- Closes the back of an incubator's warm chamber, 400 mm wide and 320 mm high inside. We need 3,000 a year.
- Positions are from the chamber's middle, seen from the front.
- The four walls are 1 mm stainless 304 and end in one plane, with 12 mm inside corner radii. The joint must be tight and easy to wipe.
- Air leaves through a tube, 50 mm outside and 47 mm bore, joined to the rear face 124 mm up. It enters the chamber through two 13 mm bores. Little light may come in by the outlet.
- An M8 sensor sits 75 mm left and 130 mm up. An M10x1 bulb gland sits 165 mm left and 128 mm up.
- Two supports, 60 mm wide, join the rear face at its lower edge. They take half the load of three 200 N shelves, so 300 N.
- Up to 80 °C inside, with wet spills and 70% ethanol.

The back has to seal the chamber, pass its load to two supports and let air out but little light in. A flat sheet does all three. It is laser-cut from 1 mm stainless 304 and passivated.

Its outline is 402 x 322 mm with 13 mm corners, flush with the walls' outer faces. The weld then runs round the outside, and the two edges are equally thick and melt evenly. The load runs in the sheet's own plane, at 300 / (2 x 60 x 1) = 2.5 MPa over the supports.

Six slots of 32 x 3.5 mm form the outlet. They open about 656 mm², against 2 x 133 = 265 mm² at the inlets, so they don't throttle the air. One 47 mm hole would open 1,735 mm² to the light. The slots all lie within the tube's bore, with 2.5 mm bars between them.

Holes of 8.2 and 10.2 mm clear the sensor's and the gland's threads.

CAD program (build123d, mm):

```python
"""Chamber back."""

from build123d import *

SKIN = 1
MID = 284
ROOM_W = 400
ROOM_H = 320
ROOM_R = 12
VENT_Z = 408
SENSOR, BULB = (-75, 414), (-165, 412)
CUT = Mode.SUBTRACT

with BuildPart() as back:
    with BuildSketch():
        RectangleRounded(ROOM_W + 2 * SKIN, ROOM_H + 2 * SKIN, ROOM_R + SKIN)
        with Locations((0, VENT_Z - MID)), GridLocations(0, 6, 1, 6):
            SlotOverall(32, 3.5, mode=CUT)
        for x, z, d in ((*SENSOR, 8.2), (*BULB, 10.2)):
            with Locations((x, z - MID)):
                Circle(d / 2, mode=CUT)
    extrude(amount=SKIN)

result = back.part
```
